The hollow foot of a floor-mounted robot needs closing from below, and the same part anchors the lower end of the cable harness that twists as the robot turns.

Datum: the turning axis, seen from above, x forward.

- Recess in the foot: 292 mm across, 8 mm deep, round a 250 mm opening. The floor lies flush with the recess's mouth.
- A flat gasket, 0.8 mm thick when squeezed, lies between.
- Five M5 threads on a 136 mm radius, at 36°, 108°, 180°, 252° and 324°.
- Cable clamp inside, held by M6 screws at (−65.2, 92.0) and (−14.8, 20.0).
- Harness pull: 100 N.
- Dust and splashes, IP54; 400 a year.

Depth is what is scarce here. The gasket takes 0.8 mm and an M6 button head 3.3 mm. A 3 mm plate brings the stack to 7.1 mm and leaves 0.9 mm above the floor. At 4 mm the heads would stand 0.1 mm proud and the foot would rock.

The cover is a plain disc of 290 mm, 1 mm clear all round in its recess. It has five 5.5 mm holes for the foot and two of 6.6 mm for the clamp. Mild steel is cheap and stiff enough to hold the harness without a rib. Everything lies in one plane, so a single laser cut makes it, with no tool to pay for. Powder coating protects the side that faces a damp floor.

The model, in CadQuery:

```python
"""Base cover, drawn as seen from below: z = 0 is the face on the gasket, z points down to the floor, and y is the reverse of the brief's."""

import math
import cadquery as cq

CLEAR = {3: 3.4, 4: 4.5, 5: 5.5, 6: 6.6, 8: 9, 10: 11, 12: 13.5, 20: 22}


def polar(r, degrees):
    return r * math.cos(math.radians(degrees)), r * math.sin(math.radians(degrees))


COVER_D = 290
LID_T = 3
CLAMP_SPAN = 88

BASE_CLAMP_BOLTS = [(-40 + x, -56 - y) for x, y in (polar(r, 125) for r in (-CLAMP_SPAN / 2, CLAMP_SPAN / 2))]

cover = (
    cq.Workplane("XY")
    .circle(COVER_D / 2)
    .polarArray(136, 36, 360, 5)
    .circle(CLEAR[5] / 2)
    .pushPoints(BASE_CLAMP_BOLTS)
    .circle(CLEAR[6] / 2)
    .extrude(LID_T)
)

result = cover
```
